This is the wall of a film carriage that faces the mast it climbs. The lift chain hangs the whole carriage from it.

Heights run from the carriage's base; "forward" is from the mast's middle toward the pallet.
- It fills the space between two 20 mm square posts, from 82 mm forward to 76 mm behind, 574 mm high.
- Guide pads on the mast side, 32 mm forward: M5 screws at 71, 93, 511 and 533 mm.
- Two M12 x 1 sensors, 57 mm forward, at 352 and 412 mm, with adjustable gap.
- The chain's anchor, 8 mm thick, is lowered in from above and passes through on the middle line from 456 mm up. Its pivot lugs stand either side at 477 mm, the pivot 13.5 mm behind the pad face.
- An M6 spring post on the middle line at 432 mm, and an M4 earth stud. The post's shoulder is 10 mm across, and under load the anchor's tail rests on the post's end.
- Chain pull: 4,000 N peak, on a line 15.6 mm from the pad face, on the mast side.
- 40 a year.

The anchor has to come down from above, so its opening is a slot, 10 mm wide and open at the top, starting at 456 mm. A closed window would force the anchor to be threaded in sideways through the mast.

The pull acts 18 mm off the middle of a 5 mm plate: 4,000 N x 18 mm = 72 Nm. Spread over the 158 mm of width below the slot that would be about 110 MPa, but the load enters at the lugs and the spring post. The pull is 29 mm from the anchor's pivot and the spring post 45 mm below it, so the post presses on the plate with 4,000 N x 29 / 45 = 2,600 N. On a 10 mm circle in the middle of a long plate, held along both edges by the welded posts, that gives 3 x 2,600 / (2π x 5²) x (1.3 x ln(2 x 158 / (π x 5)) + 0.07) = about 200 MPa.

That is 85% of S235's yield, and the slot and the post's hole, which the sum leaves out, add to it. S235 is too weak here, so the plate is cut from S355, still 5 mm thick, which brings the 200 MPa down to 56% of yield.

Five millimetres also holds the threads directly: M5 for the pads, M6 for the spring post and M12 x 1 for the sensors. Each sensor is screwed in or out to set its gap, then locked with a nut. No separate brackets are needed.

The plate is laser cut and tapped, then welded between the posts and to the base. S355 this thin needs no preheating. The M4 earth stud is a bought weld stud and needs no hole: it is welded to the face away from the mast, 68 mm forward and 162 mm up.

The model, in FreeCAD, without the bought earth stud:

```python
"""Carriage side. The pad face is x = 0, forward is -y, and z = 0 is the top of the carriage's base. The heights in the constants run from the floor."""

import FreeCAD as App
import Part
from FreeCAD import Vector


def both(size):
    return -size, size


MAST = 60
MAST_GAP = 24
MAST_FACE = MAST + MAST_GAP / 2
MAST_Z = 125
CATCH_GAP = 10
CATCH_POST_Z = 580
CATCH_SLOT_Z = 604
BUFFER_H = 15
LIMIT_Y = -57
LIMIT_ZS = (500, 560)
BASE_Z = MAST_Z + BUFFER_H
BASE_T = 8
DECK_Z = 722
BASE_TOP = BASE_Z + BASE_T
CAR_H = DECK_Z - BASE_TOP
SLIDE_ZS = (230, 670)
SIDE_T = 5  # S355, since the spring post presses hard on the plate
POST = 20
GUIDE_D = 40
SLIDE_POST_Y = 86
GUIDE_Y = -MAST_FACE - GUIDE_D / 2
PAD_Y = -32
PAD_SCREWS = both(11)


def holes(points, d):
    """Round holes through the plate, at (y, z) points."""
    return [Part.makeCylinder(d / 2, SIDE_T, Vector(-SIDE_T, y, z), Vector(1, 0, 0)) for y, z in points]


def panel(ys, zs, corner=0):
    """A plate between two ys and two zs."""
    plate = Part.makeBox(SIDE_T, ys[1] - ys[0], zs[1] - zs[0], Vector(-SIDE_T, ys[0], zs[0]))
    if corner:
        plate = plate.makeFillet(corner, [e for e in plate.Edges if e.BoundBox.XLength > SIDE_T / 2])
    return plate


side = panel((GUIDE_Y + POST / 2, SLIDE_POST_Y - POST / 2), (0, CAR_H))
cuts = holes([(PAD_Y, z + dz - BASE_TOP) for z in SLIDE_ZS for dz in PAD_SCREWS], 5)
cuts.append(panel(both(CATCH_GAP / 2), (CATCH_SLOT_Z - BASE_TOP, 2 * CAR_H), 2))
cuts += holes([(0, CATCH_POST_Z - BASE_TOP)], 6)
cuts += holes([(LIMIT_Y, z - BASE_TOP) for z in LIMIT_ZS], 12)

result = side.cut(cuts)
Part.show(result)
```
